- The first driven wheel of a mini servo's gear train; it turns at up to 5,250 rpm and reverses constantly.
- Heights are from the thrust face that its gear rests on.
- Driver: brass pinion, 9 teeth, module 0.3, 20°, shift +0.55, centres 6.75 mm, teeth from −0.45 to 1.15 mm. Ratio 4:1.
- It sits on a bronze pinion whose seat is 2.93 mm across, 0.8 mm long and made of nine tooth stubs. The pair floats up by as much as 0.25 mm.
- Another wheel passes overhead, at 1.15 mm at its lowest. The floor beside the thrust face is at −0.3 mm.
- Driver torque: 3.9 mN·m at stall, and up to 7.5 mN·m for a moment as the motor reverses. Greased.
- Yearly need: 50,000.

This wheel reverses with the motor, so its inertia counts. Aluminium 7075 has about a third of the mass of brass. The load allows it: 7.5 mN·m at 1.35 mm radius is 5.6 N, or 23 MPa over face times module before the tooth-form factor.

The ratio gives 36 teeth. A shift of −0.55 balances the pinion's and keeps the centres at 6.75 mm; the tips come to 11.07 mm.

Height sets the thickness. At 0.8 mm the wheel, floated up by 0.25 mm, still passes 0.1 mm under its neighbour. It also covers the whole seat.

The bore is 2.9 mm, so the tooth stubs bite with 0.03 mm of interference, and a 0.1 mm countersink leads them in. The blank is turned, reamed and hobbed, then hard-anodised against wear. The teeth are cut thinner by the coat, so that they finish at size. The bore is plugged during anodising and stays bare at 2.9 mm, as a coat would close it and tighten the press.

The model, in CadQuery:

```python
"""First wheel."""

import cadquery as cq
from math import acos, cos, pi, radians, sin, tan

PRESSURE_ANGLE, ROOT_FILLET = 20, 0.3
module, count, shift, backlash = 0.3, 36, -0.55, 0.03
BREAK = 0.1  # chamfer on turned edges
WHEEL1_T = 0.8

thickness = WHEEL1_T
bore_d = 2.9

tip_d = module * (count + 2 + 2 * shift)
root_d = module * (count - 2.5 + 2 * shift)
half_pitch = 180 / count

alpha, pitch_r = radians(PRESSURE_ANGLE), module * count / 2
base_r, root_r, end_r = pitch_r * cos(alpha), root_d / 2, tip_d / 2 + 0.01
width = module * (pi / 2 - 2 * shift * tan(alpha)) + backlash


def on_flank(r, side):
    phi = acos(min(base_r / r, 1))
    angle = width / (2 * pitch_r) - tan(alpha) + alpha + tan(phi) - phi
    return (r * cos(angle), side * r * sin(angle))


def flank(side):
    return [on_flank(base_r + (end_r - base_r) * (k / 4) ** 1.5, side) for k in range(5)]


lower, upper = flank(-1), flank(1)[::-1]

gap = (
    cq.Workplane("XY")
    .moveTo(*on_flank(root_r, -1))
    .lineTo(*lower[0])
    .spline(lower[1:], includeCurrent=True)
    .lineTo(end_r + module, 0)
    .lineTo(*upper[0])
    .spline(upper[1:], includeCurrent=True)
    .lineTo(*on_flank(root_r, 1))
    .threePointArc((root_r, 0), on_flank(root_r, -1))
    .close()
    .extrude(thickness)
    .edges("|Z")
    .edges("<X")
    .fillet(ROOT_FILLET * module)
)

# The tooth gaps of a gear with a tooth on +x
gaps = (
    cq.Workplane("XY")
    .polarArray(0, half_pitch, 360, count)
    .eachpoint(lambda loc: gap.val().moved(loc))
)

result = (
    cq.Workplane("XY")
    .circle(tip_d / 2)
    .extrude(thickness)
    .cut(gaps)
    .copyWorkplane(cq.Workplane("XY", origin=(0, 0, thickness)))
    .pushPoints([(0, 0)])
    .cskHole(bore_d, bore_d + 2 * BREAK, 90)
)
```
